One deck carries a drone's batteries, camera and autopilot inside a foam body; 2,000 a year.

Datum: centreline at the first frame; y aft, mm.

- Five frames, 4 thick, at y 0, 70, 183, 260, 342. Openings: 74, 74, 72, 70 and 60 wide. Slots beside them, 3.4 high, end 47.7, 50.2, 50.2, 47.2 and 41.2 from the centreline.
- On top: two packs, together 44 wide and 146 long, from y 1, with 80 of travel aft. Their 16 mm straps sit at y 30 and 100; the front one moves to anywhere from y 162 to 204.
- Below: a camera 60 wide, on 12 mm straps at y 54.5 and 132.
- Autopilot on four pads, 14 square, 32 x 62 apart, centred at y 300. Modem pad, 16 x 18, at x -6.5, y 243.
- A boom anchor glues underneath at y 344–347.
- Packs 0.61 kg, payload 0.5 kg, at 4 g.

This is a flat part full of slots that must span between foam frames. Laser-cut birch plywood, 3 mm thick, gives the stiffness, and all the cutting is one operation.

The body is 72 mm wide and narrows to 60 mm at the rear. Ten tabs, each 12 mm long, sit in the frames' slots, so load enters the foam at five stations.

The longest gap between frames is 113 mm. Packs and payload weigh 44 N at 4 g; spread over the packs' length, that bends the section at mid-span, about 24 mm of wood, to roughly 13 MPa. Birch plywood this thin bears about 60 MPa along its face grain but only about 10 MPa across it, so the tray must be cut with the face grain running fore and aft.

Strap slots are 3 mm wide and 2 mm longer than the strap. They start right at the sides of the packs and camera, so the straps pull straight. One pair is 60 mm long, which lets the front battery strap follow the packs aft.

Five windows save weight. They are placed so that the autopilot's pads still land on solid wood.

The model, in FreeCAD:

```python
"""Avionics tray. Carries the packs in front, the camera below them and the electronics behind.

y runs aft as in the brief, but the brief's y 0 lies at y -200 here.
"""

import FreeCAD as App
import Part
from FreeCAD import Vector

PLY = 3
FRAMES = [(-288, 24, 22), (-200, 37, 0), (-130, 37, 0), (-17, 36, 20), (60, 35, 16), (142, 30, 24)]  # y, window's half width and sill; the first stands ahead of the tray
TRAY = [(36, -208), (36, 60), (30, 149)]
TRAY_TABS, TAB = (47.5, 50, 50, 47, 41), 12  # half widths at the frames that carry it
PILOT_Y = 100
TRAY_WINDOWS = [(-165, 32, 20), (-124, 52, 24), (-80, 44, 18), (-23, 32, 42), (PILOT_Y, 46, 46)]  # y, width, length
PACK = (22, 146, 51)
PACK_STRAP = 16
PACK_STRAP_Y = (-170, -100)
PACK_STRAP_SLIDE = (-38, 4)
CAMERA = (60, 99, 27)
CAMERA_STRAP, CAMERA_STRAP_Y = 12, (-145.5, -68)  # one on each side of the lens


def span(u0, v0, u1, v1, radius=0):
    """A rectangle from corner to corner, as thick as the ply."""
    block = Part.makeBox(u1 - u0, v1 - v0, PLY, Vector(u0, v0, 0))
    if radius:
        upright = [e for e in block.Edges if e.BoundBox.ZLength > PLY / 2]
        block = block.makeFillet(radius, upright)
    return block


def both_sides(half):
    return [*half, *((-x, y) for x, y in reversed(half))]


def tray_outline():
    """The tray with its tabs."""
    points = [Vector(x, y, 0) for x, y in both_sides(TRAY)]
    body = Part.Face(Part.makePolygon([*points, points[0]])).extrude(Vector(0, 0, PLY))
    tabs = [
        span(-half, y - TAB / 2, half, y + TAB / 2)
        for half, (y, _, _) in zip(TRAY_TABS, FRAMES[1:])
    ]
    return body.fuse(tabs).removeSplitter()


def strap_slots(x, y, width):
    half = (width + 2) / 2
    return [span(x, y - half, x + 3, y + half, 1), span(-x - 3, y - half, -x, y + half, 1)]


def windows(rows):
    return [
        span(-width / 2, y - length / 2, width / 2, y + length / 2, 7)
        for y, width, length in rows
    ]


openings = []
for y in CAMERA_STRAP_Y:
    openings += strap_slots(CAMERA[0] / 2, y, CAMERA_STRAP)
for y in PACK_STRAP_Y:
    openings += strap_slots(PACK[0], y, PACK_STRAP)
first, last = PACK_STRAP_SLIDE
openings += strap_slots(PACK[0], (first + last) / 2, last - first + PACK_STRAP)
openings += windows(TRAY_WINDOWS)

tray = tray_outline().cut(openings)

result = tray
Part.show(result)
```
